A sprung suction pad slides 4 mm in this barrel, which is clamped in a robot's tool plate. Heights run upward from the barrel's mouth.

- Stainless hexagonal shaft: 6.42 mm across flats, ø7.3 over corners. It enters 5.8 mm at rest and 9.8 mm pushed home, and must not turn.
- Stem above the shaft: ø4.92. It leaves at the far end, 18 mm up, where its head rests.
- Spring round the stem: ø6.4 outside, from the shaft's end to a seat at 16 mm.
- Outside: M10 x 1 for two 3 mm nuts on a 3 mm plate, tightened to 7 N m.
- Greased, indoors.
- 20,000 a year.

The shaft must slide without turning, so the bore is a hexagon of 6.5 mm, with 0.08 mm of play. A ø5 hole through the 2 mm end floor guides the stem, far from the first guide. The floor is also the spring's seat.

The wall is thin, and the nuts load it: 7 N m pulls about 3.5 kN through some 23 mm² between thread root and hexagon, or 150 MPa before twist, against brass's 310. An undercut for the broach would thin it further. The hexagon is therefore broached blind, 10.5 mm deep and 0.7 past the shaft's travel, and the chips are drilled out of the ø6.7 chamber beyond it. That bore also relieves the middle of each flat, where grease stays.

The inside is made first, in solid bar, and the outside threaded afterwards. The outside is nickel plated; the bore stays bare, to keep its fit.

CAD program (FreeCAD, mm):

```python
"""Guide barrel. The mouth is at z = 0."""

import math

import FreeCAD as App
import Part
from FreeCAD import Vector

M10 = (10, 1)
EDGE = 0.3
SHAFT_AF = 6.5
GUIDE_L, MOUTH_D, MOUTH_L = 18, 7.8, 0.8
CHAMBER_D, STEM_D, GUIDE_FLOOR = 6.7, 5, 2
GUIDE_HEX_DEPTH = 10.5  # broached blind, past the shaft's travel; no undercut, because this wall carries the nuts' clamp force


def lead(thread):
    """Chamfer at the start of a male thread, to below its root."""
    return 0.7 * thread[1]


def half_section(*points):
    """A closed outline of (radius, z), to revolve."""
    corners = [Vector(x, 0, z) for x, z in points]
    return Part.Face(Part.makePolygon(corners + corners[:1]))


def hexagon(across, z):
    radius = across / 2 / math.cos(math.radians(30))
    corners = [Vector(radius * math.cos(math.radians(60 * i)), radius * math.sin(math.radians(60 * i)), z) for i in range(6)]
    return Part.Face(Part.makePolygon(corners + corners[:1]))


r, tip, mouth, bore, hole, floor = M10[0] / 2, lead(M10), MOUTH_D / 2, CHAMBER_D / 2, STEM_D / 2, GUIDE_L - GUIDE_FLOOR
barrel = half_section(
    (mouth, 0), (r - tip, 0), (r, tip), (r, GUIDE_L - tip), (r - tip, GUIDE_L), (hole + EDGE, GUIDE_L), (hole, GUIDE_L - EDGE), (hole, floor),
    (bore, floor), (bore, MOUTH_L + mouth - bore), (mouth, MOUTH_L)).revolve(Vector(0, 0, 0), Vector(0, 0, 1), 360)
barrel = barrel.cut(hexagon(SHAFT_AF, 0).extrude(Vector(0, 0, GUIDE_HEX_DEPTH)))

result = barrel.removeSplitter()
Part.show(result)
```
